On top of each axle housing of a racing truck, one piece gathers the upper suspension links, two side braces and the steering deck. Datum: the axle's centre; x away from the frame, y along the axle, z up, in mm.

- Housing: flat top at z 24, 34 mm wide along y, M3 threads at (2, ±9)
- Upper links: two balls, each 7 mm wide, on one M3 bolt along y, centred at (−9, ±9, 37.5)
- Braces: two balls, 7 mm high, centred at (0, ±25.5, 20.5), each held by an M3 screw from below
- Steering deck: underside at z 34.5, M3 screws from above at (12, ±14)
- Side load through the upper links, which spread toward the frame at 14.2° from x: 270 N
- Outdoors
- 20 a year

The four interfaces lie at three heights, so this is a small milled block in 6061-T6. Fin, deck seat and base are cut from above in one set-up, then the underside, then the fin's bolt hole from the side.

The base is 4 mm thick. It reaches 30 mm each side, past the housing, so the braces can hang beneath it on threads eight pitches long. Its outline narrows away from the brace points and screws.

The link balls are 18 mm apart between centres, which leaves an 11 mm fin between their faces. The side load acts 9.5 mm above the fin's root: 270 × 9.5 = 2.6 N m on 9 × 11² / 6 = 181 mm³, or 14 MPa. The links' opposed fore-and-aft pulls add 533 × 18 = 9.6 N m of twist, about 50 MPa. The deck rests on a raised bar 7.5 mm wide. Its height gives the deck screws a thread through 10.5 mm of metal.

The model, in build123d:

```python
"""Truss."""

from build123d import *

M3_CLEAR = 3.4
PIVOT_CLEAR = 3.2
HOUSING_TOP = 24
TRUSS_TOP, FIN_HALF, SEAT_TOP, TRUSS_SCREWS, BRACKET_SCREWS = 28, 5.5, 34.5, [(2, -9), (2, 9)], [(12, -14), (12, 14)]
BALL_L = 7
BALL_OFF = BALL_L / 2
UPPER_AXLE = Vector(-9, FIN_HALF + BALL_OFF, 37.5)
BRACE_Y = 25.5
Y = Vector(0, 1, 0)
Z = Vector(0, 0, 1)
DOWN = (Align.CENTER, Align.CENTER, Align.MAX)
CUT = Mode.SUBTRACT


def at(point, z=Z, x=None):
    return Plane(origin=point, x_dir=x, z_dir=z).location


def shape(points, radius=0, plane=Plane.XY):
    """A closed outline with rounded corners; a third number is that corner's own radius."""
    with BuildSketch(plane) as sketch:
        with BuildLine():
            Polyline(*(p[:2] for p in points), close=True)
        make_face()
        corners = sketch.vertices()
        for x, y, own in (p for p in points if len(p) > 2):
            corners.remove(corners.sort_by_distance((x, y, 0))[0])
            fillet(sketch.vertices().sort_by_distance((x, y, 0))[0], own)
        if radius:
            fillet([sketch.vertices().sort_by_distance(corner)[0] for corner in corners], radius)
    return sketch.sketch


def hole(d, depth, mouth, out=Z):
    with Locations(at(mouth, out)):
        Cylinder(d / 2, depth, align=DOWN, mode=CUT)


half = [(16, 19), (4, BRACE_Y + 4.5), (-5, BRACE_Y + 4.5), (-14, 8)]
with BuildPart() as truss:
    extrude(shape(half + [(x, -y) for x, y in half[::-1]], 3, Plane.XY.offset(HOUSING_TOP)), TRUSS_TOP - HOUSING_TOP, dir=Z)
    with BuildSketch(Plane.XY.offset(TRUSS_TOP)):
        with Locations((UPPER_AXLE.X, 0)):
            RectangleRounded(9, 2 * FIN_HALF, 1)
    extrude(amount=UPPER_AXLE.Z + 4.5 - TRUSS_TOP)
    with BuildSketch(Plane.XY.offset(TRUSS_TOP)):
        with Locations((BRACKET_SCREWS[0][0], 0)):
            SlotCenterToCenter(2 * BRACKET_SCREWS[1][1], 7.5, rotation=90)
    extrude(amount=SEAT_TOP - TRUSS_TOP)
    hole(PIVOT_CLEAR, 2 * FIN_HALF, (UPPER_AXLE.X, FIN_HALF, UPPER_AXLE.Z), Y)
    for d, points in ((M3_CLEAR, TRUSS_SCREWS), (3, [(0, -BRACE_Y), (0, BRACE_Y)])):
        for x, y in points:
            hole(d, TRUSS_TOP - HOUSING_TOP, (x, y, TRUSS_TOP))
    for x, y in BRACKET_SCREWS:
        hole(3, SEAT_TOP - HOUSING_TOP, (x, y, SEAT_TOP))

result = truss.part
```
